- Leads the exhaust of a mower's engine forward, past the cutting deck, so that hot gas doesn't blow on its rubber front guard.
- Datum: crankshaft axis and engine flange; x to the rear, z up.
- Muffler: its outlet stub is 21.7 mm outside and 19 mm inside. It lies in the plane y = 130 and points forward and 40 degrees down. It ends at x -215, z 28, and up to 25 mm of it may be covered; there the muffler's shell begins.
- Deck: top face at z -47; its front guard ends at x -322.
- Frame: with the deck at its highest, the underside of a cross tube lies at z 10, from x -362 to -322. The pipe moves with the engine and must pass below it with 5 mm to spare.
- Hot gas, vibration, rain.
- 400 a year.

The gas has to leave between the deck's top and the frame's cross tube, a slot 57 mm high. The stub points down at 40 degrees, so one bend of 40 degrees turns the pipe level, and it runs forward through that slot.

I take steel tube of 25 x 1.5 mm. Its 22 mm bore slips over the stub and doesn't throttle it. The pipe covers 20 mm of the stub and is welded there. Mild steel with heat-resistant paint is cheap; stainless would last longer at a higher price.

The level part has its axis at z -11. Its top then stays 8.5 mm below the cross tube at the highest position, and its underside 23.5 mm above the deck. The end is at x -335, 13 mm ahead of the guard.

The bend has a radius of 50 mm, twice the tube's diameter. At least 55 mm of straight tube remain on each side of it for the bender to grip.

CAD program (OpenSCAD, mm):

```openscad
// Tail pipe.

$fn = 192;
eps = 0.01;

OUTLET = [-186, 130, 52];  // the muffler's, from the engine's flange
OUTLET_DROP = 40;
OUTLET_L = 38;
TAIL_D = 25;
TAIL_WALL = 1.5;
TAIL_R = 50;
TAIL_LAP = 20;
TAIL_END = [-335, -11];  // under the front member and past the skirt, from the engine's flange

// Start and corner of the tail pipe, from the engine's flange.
way = [-cos(OUTLET_DROP), 0, -sin(OUTLET_DROP)];
to_corner = (OUTLET[2] - TAIL_END[1]) / sin(OUTLET_DROP);
start = OUTLET + way * (OUTLET_L - TAIL_LAP);
corner = OUTLET + way * to_corner;

// The bend takes this much off both straights at the corner.
tangent = TAIL_R * tan(OUTLET_DROP / 2);
slope_l = to_corner - (OUTLET_L - TAIL_LAP) - tangent;
bend_x = corner[0] - tangent;

module section() {
    difference() {
        circle(d = TAIL_D);
        circle(d = TAIL_D - 2 * TAIL_WALL);
    }
}

union() {
    // slope down from the muffler
    translate(start)
        rotate([0, -90 - OUTLET_DROP, 0])
            linear_extrude(height = slope_l + eps)
                section();

    // bend
    translate([bend_x, OUTLET[1], TAIL_END[1] + TAIL_R])
        rotate([90, 0, 0])
            rotate([0, 0, -90])
                rotate_extrude(angle = OUTLET_DROP)
                    translate([TAIL_R, 0])
                        section();

    // level run to the end
    translate([TAIL_END[0], OUTLET[1], TAIL_END[1]])
        rotate([0, 90, 0])
            linear_extrude(height = bend_x - TAIL_END[0] + eps)
                section();
}
```
